Two of these are made a year to hang the right edge of a lifting seat on its thigh link and let the seat be set forward or back. Measured from the midpoint between the two clamp screws, M6 at 20.5 mm above and below, the link is a level bar 60 mm high and 7.94 mm thick that runs past on the piece's inner side and ends, its corners cut off by 10 mm, at least 103 mm behind; the seat's steel tray has its floor 93 mm lower, with bent-up flanges 48.5 mm ahead and 256.5 mm behind whose inner bend radius is 6.4 mm. The link's far end turns freely on a pivot up to 315 mm ahead, so half of an 80 kg sitter, about 400 N, puts 126 N m on this joint.

The joint must slide when loose and carry 126 N m when clamped. Two M6 screws 41 mm apart, each holding about 1.2 kN by friction, would resist only some 50 N m. So a channel 60.3 mm wide and 2.5 mm deep is milled into the inner face and embraces the link over the 110 mm neck. With the seat right back, the link's cut corners leave 105 mm of that to bear: 6 x 126,000/(2.5 x 105²) = 27 MPa.

The plate is laser-cut from 9.53 mm S355, which leaves 7 mm behind the channel and welds well to the tray. The neck reaches 12 mm ahead of the screws and 98 mm behind them, towards the sitter's weight.

Lower down, 36 mm sweeps lead into a band 33 mm high and 304 mm long for the weld. It has 0.5 mm of play at each flange, and its lower corners are cut off by 10 mm to clear the bends. Zinc plating follows the welding.

The model, in CadQuery:

```python
"""Right seat side."""

import cadquery as cq

CLEAR = {3: 3.4, 4: 4.5, 5: 5.5, 6: 6.6, 8: 9.0}
CORNER = 10
LINK_ROW = 20.5
SEAT_SCREWS = [(0, y) for y in (-LINK_ROW, LINK_ROW)]
SIDE_T, CHANNEL_D, CHANNEL_W = 9.53, 2.5, 60.3
SIDE_TOP, SIDE_BAND, SIDE_BOTTOM, SIDE_SWEEP = 34, -60, -93, 36
SIDE_NECK, SIDE_ENDS = (-12, 98), (-48, 256)
TRAY_PLAY = 0.5
TRAY_IN = SIDE_ENDS[1] - SIDE_ENDS[0] + 2 * TRAY_PLAY
SEAT_CORNER = 2


def seat_side_outline():
    (front, rear), (neck_front, neck_rear) = SIDE_ENDS, SIDE_NECK
    return (
        cq.Workplane("XY")
        .moveTo(front + CORNER, SIDE_BOTTOM)
        .lineTo(rear - CORNER, SIDE_BOTTOM)
        .lineTo(rear, SIDE_BOTTOM + CORNER)
        .lineTo(rear, SIDE_BAND)
        .lineTo(neck_rear + SIDE_SWEEP, SIDE_BAND)
        .tangentArcPoint((neck_rear, SIDE_BAND + SIDE_SWEEP), relative=False)
        .lineTo(neck_rear, SIDE_TOP)
        .lineTo(neck_front, SIDE_TOP)
        .lineTo(neck_front, SIDE_BAND + SIDE_SWEEP)
        .tangentArcPoint((neck_front - SIDE_SWEEP, SIDE_BAND), relative=False)
        .lineTo(front, SIDE_BOTTOM + CORNER)
        .close()
    )


def make_left_seat_side():
    """The inner face is z = 0; the thigh link lies in its channel."""
    channel = cq.Workplane("XY").box(
        2 * TRAY_IN, CHANNEL_W, CHANNEL_D, centered=(True, True, False)
    )
    screws = (
        cq.Workplane("XY")
        .pushPoints(SEAT_SCREWS)
        .circle(CLEAR[6] / 2)
        .extrude(SIDE_T)
    )
    return (
        seat_side_outline()
        .extrude(SIDE_T)
        .edges("|Z")
        .edges(">Y")
        .fillet(SEAT_CORNER)
        .cut(channel)
        .cut(screws)
    )


result = make_left_seat_side().mirror("YZ")
```
